- Inside a PV module's laminate, this conductor collects current from two cell strings and leads it out to a terminal in the junction box behind.
- Datum: the point where it turns rearward, at the cells' mid-plane.
- It lies in a 12 mm gap between two rows of cells, which it must not touch. Twelve 0.3 mm wires from each row are soldered to it, 1.6 to 191.9 mm from the datum.
- Encapsulant reaches 0.5 mm to each side of the mid-plane and must cover wires and conductor.
- The way out is a 12 x 3 mm slot, then a 10 x 1.6 mm slit in the terminal, both long across the gap. The terminal's rear face is 6.93 mm behind the mid-plane; solder it there, on the side toward the wires.
- The box is lowered over the conductor after lamination.
- Current: up to 18.8 A, growing evenly toward the datum.
- Make 1,000,000 a year.

Tinned copper ribbon, 8 x 0.35 mm, comes solder-coated off the spool and only needs cropping and bending.

- Width: 8 mm leaves 2 mm to the cells on each side and 1 mm at each end of the terminal's slit.
- Thickness: half the ribbon plus a wire is 0.175 + 0.3 = 0.475 mm, just inside the 0.5 mm film. At 0.4 mm thick, the wires would reach the film's surface.
- Loss: 190 mm of this section has 1.2 mΩ. As the current builds up along it, the loss is I²R/3, or 0.14 W.
- Length: the flat run is 193.5 mm, which carries it 1.6 mm past the last wire's centre.
- End: it bends rearward at 0.5 mm inside radius, more than its own thickness. The end stands straight until the box is on, then is folded over the terminal. The fold reaches 5 mm, enough for a solder joint across the full width.

CAD program (FreeCAD, mm):

```python
"""Outer ribbon."""

import FreeCAD as App
import Part
from FreeCAD import Vector

CELL_W = 210
COLUMN_GAP = 1.5
COLUMN_PITCH = CELL_W + COLUMN_GAP
RIBBON_T, RIBBON_R, RIBBON_TAB = 0.35, 0.5, 5
CENTRE_RIBBON_W = 8
RISER_X = 9  # each ribbon ends this far from the middle of a column gap
SHORT_RIBBON = COLUMN_PITCH - 2 * RISER_X
LIP_T = 2.2
GLASS_T, FILM_T, BACK_T = 3.2, 0.5, 0.33
SEAL_T = 0.5
GLASS_Z = LIP_T + SEAL_T
CELL_Z = GLASS_Z + GLASS_T + FILM_T
REAR_Z = CELL_Z + FILM_T + BACK_T
BED_T = 0.8
BOX_Z = REAR_Z + BED_T
TERMINAL_T = 0.8
SEAT_Z = 4.5
PAD_Z = SEAT_Z + TERMINAL_T
RISE = BOX_Z + PAD_Z + RIBBON_T / 2 - CELL_Z

half_t = RIBBON_T / 2
outline = [  # up through the terminal and folded onto its pad
    (RIBBON_TAB, RISE + half_t),
    (-half_t, RISE + half_t),
    (-half_t, -half_t),
    (SHORT_RIBBON, -half_t),
    (SHORT_RIBBON, half_t),
    (half_t, half_t),
    (half_t, RISE - half_t),
    (RIBBON_TAB, RISE - half_t),
]
points = [Vector(x, -CENTRE_RIBBON_W / 2, z) for x, z in outline]
profile = Part.Face(Part.makePolygon(points + points[:1]))
ribbon = profile.extrude(Vector(0, CENTRE_RIBBON_W, 0))


def bend_edges(shape, x):
    """The edges across the ribbon at x."""
    return [
        e for e in shape.Edges
        if abs(e.CenterOfMass.x - x) < 1e-4 and abs(e.CenterOfMass.y) < 1e-4
    ]


ribbon = ribbon.makeFillet(RIBBON_R, bend_edges(ribbon, half_t))  # inside of the bends
ribbon = ribbon.makeFillet(RIBBON_R + RIBBON_T, bend_edges(ribbon, -half_t))  # outside

result = ribbon
Part.show(result)
```
